A box on the floor holds a 230 V power supply and the drives of a motion platform. This cover closes the longer part of it; a separate cover closes the rest, up to 78 mm from the cable end. Everything inside is mounted on an earthed tray 156.6 mm wide, whose far end is at 245 mm and has a wall up to 69.7 mm, and the cover must lift off without disturbing a wire. The box may be 75 mm high. Heights are from the floor. Both tray sides take 2.9 mm tapping screws at 92 and 232 mm along, 22 and 56 mm high, and at 112, 162 and 212 mm along, 12 mm high, where the box's feet are clamped too. Cooling air enters one side, between 100 and 225 mm along and 28 to 60 mm high. An insulating sheet hangs under the top on eight M3 screws: at 88 and 238 mm along, 26 mm to each side of the middle, and at 113 and 163 mm along, on the middle and 46 mm from it toward the air's side. Indoors, finger-safe, six a year.

Since no wire may hang on it, the cover can be a plain upturned channel. I cut it from 1.5 mm 5052 sheet by laser and fold two sides, which needs no tooling at six a year. This alloy bends at a radius equal to its thickness without cracking.

It is 166 mm long, from 79 to 245, and leaves a 1 mm joint to the other cover. Outside it is 160 mm wide, so it slips over the tray with 0.2 mm on each side. The top is at 72 mm, and the sides come down to 3 mm above the floor.

Seven 3.4 mm holes in each side meet the tray's screws; the lowest three also hold the feet. Fourteen upright slots, 4 x 32 mm, let the air in on one side, and a finger can't pass them. Eight more holes in the top carry the insulating sheet. The metal stays bare, so the screws bond the cover to earth.

The model, in CadQuery:

```python
"""Main cover."""

import cadquery as cq

CLEAR = {3: 3.4, 4: 4.5, 5: 5.5, 6: 6.6, 8: 9}  # clearance holes
SIDES = (-1, 1)  # right, left
BOX_L = 245
BOX_W = 160
BOX_H = 72
BOX_T = 1.5
BOX_Z = 3
BOX_SPLIT = 79
MAIN_COVER_SCREWS = [(x, z) for x in (92, 232) for z in (22, 56)]
FOOT_SCREWS = [(x, 12) for x in (112, 162, 212)]
LID_SCREWS = [(x, side * 26) for x in (88, 238) for side in SIDES] + [(x, y) for x in (113, 163) for y in (0, 46)]
VENT_L = 32
VENT_W = 4
INTAKE_X, INTAKE_Z = (26, 35, 62, 71, *range(104, 222, 9)), 44  # one row for both covers; the first four slots fall in the other cover


def box_cover(start, end, screws):
    """An upturned channel between two x, with its screw holes and air slots."""
    outer = BOX_W / 2
    inner = outer - BOX_T
    flat = outer - 2 * BOX_T
    bend = BOX_H - 2 * BOX_T
    return (
        cq.Workplane("YZ", origin=(start, 0, 0))
        .moveTo(-outer, BOX_Z)
        .lineTo(-outer, bend)
        .tangentArcPoint((-flat, BOX_H), relative=False)
        .lineTo(flat, BOX_H)
        .tangentArcPoint((outer, bend), relative=False)
        .lineTo(outer, BOX_Z)
        .lineTo(inner, BOX_Z)
        .lineTo(inner, bend)
        .tangentArcPoint((flat, BOX_H - BOX_T), relative=False)
        .lineTo(-flat, BOX_H - BOX_T)
        .tangentArcPoint((-inner, bend), relative=False)
        .lineTo(-inner, BOX_Z)
        .close()
        .extrude(end - start)
        # screw holes through both sides
        .copyWorkplane(cq.Workplane("XZ", origin=(0, outer, 0)))
        .pushPoints(screws)
        .circle(CLEAR[3] / 2)
        .cutBlind(BOX_W)
        # air slots in the +y side
        .copyWorkplane(cq.Workplane("XZ", origin=(0, outer, 0)))
        .pushPoints([(x, INTAKE_Z) for x in INTAKE_X])
        .slot2D(VENT_L, VENT_W, 90)
        .cutBlind(BOX_T)
    )


result = (
    box_cover(BOX_SPLIT, BOX_L, MAIN_COVER_SCREWS + FOOT_SCREWS)
    .copyWorkplane(cq.Workplane("XY", origin=(0, 0, BOX_H)))
    .pushPoints(LID_SCREWS)
    .hole(CLEAR[3], BOX_T)
)
```
